Under a seesaw rotor hub we want something soft that centres the hub at rest and calms its rocking in flight.

Take the rocking axis as x, with heights measured down from it:
- The hub's underside is flat at 20 mm. Three recesses, 35 long in x, interrupt it. Between them stand two cross bars, from 7 to 11.5 mm on each side of the axis. The recesses end at x = ±17.5, and 20.5 mm to each side of the axis; beyond that the hub has solid rims.
- The rotor's yoke offers a flat seat at 30 mm, 47 x 43, between two upright cheeks at x = ±23.4.
- Hard stops rise from this seat 21 mm to each side of the axis, and end the rocking at 9° each way.

It turns with the rotor at up to 1,900 rpm, in sun and pesticide mist, from 0 to 40 °C. Yearly need: 80,000.

Hub and yoke leave a flat gap of 10 mm, so a plain block of EPDM sheet, 10 mm thick, fills it without preload and holds the hub level. It is cut on a steel-rule die. EPDM bears weather and water-based sprays. Without preload nothing clamps the block, and it could slide about 4 mm along the axis to a cheek, so it is glued to the yoke's seat.

The block measures 38 x 40 mm with 4 mm corners. Across the axis that leaves 1 mm to each stop, where the rubber can bulge. Along the axis it reaches 1.5 mm under the rim at each end.

At 9° the cross bars press in by about 1.6 mm at their outer edge, and the rims by 3.4 mm at the block's edge, a third of the thickness. The stops then take over, so the rubber is never crushed further. How strongly it damps has to be tested, because at rest only the bars and two rims touch it. Sheet of another hardness would change that without a new die.

The model, in OpenSCAD:

```openscad
/* Teeter damper. z = 0 is its underside, on the yoke's seat 30 mm below the rocking axis, and z points up.

TEETER_Z and DAMPER_Z are the heights of that axis and of the seat above a common datum, the axis of the arm's tube under the motor;
GRIP_H is the hub's depth from the axis to its underside. */

$fn = 96;

TEETER_Z = 143;
DAMPER_Z = 113;
GRIP_H = 20;

DAMPER = [38, 40];
DAMPER_R = 4;

module oblong(size, r) {
    offset(r = r)
        square([size.x - 2 * r, size.y - 2 * r], center = true);
}

linear_extrude(height = TEETER_Z - GRIP_H - DAMPER_Z)
    oblong(DAMPER, DAMPER_R);
```
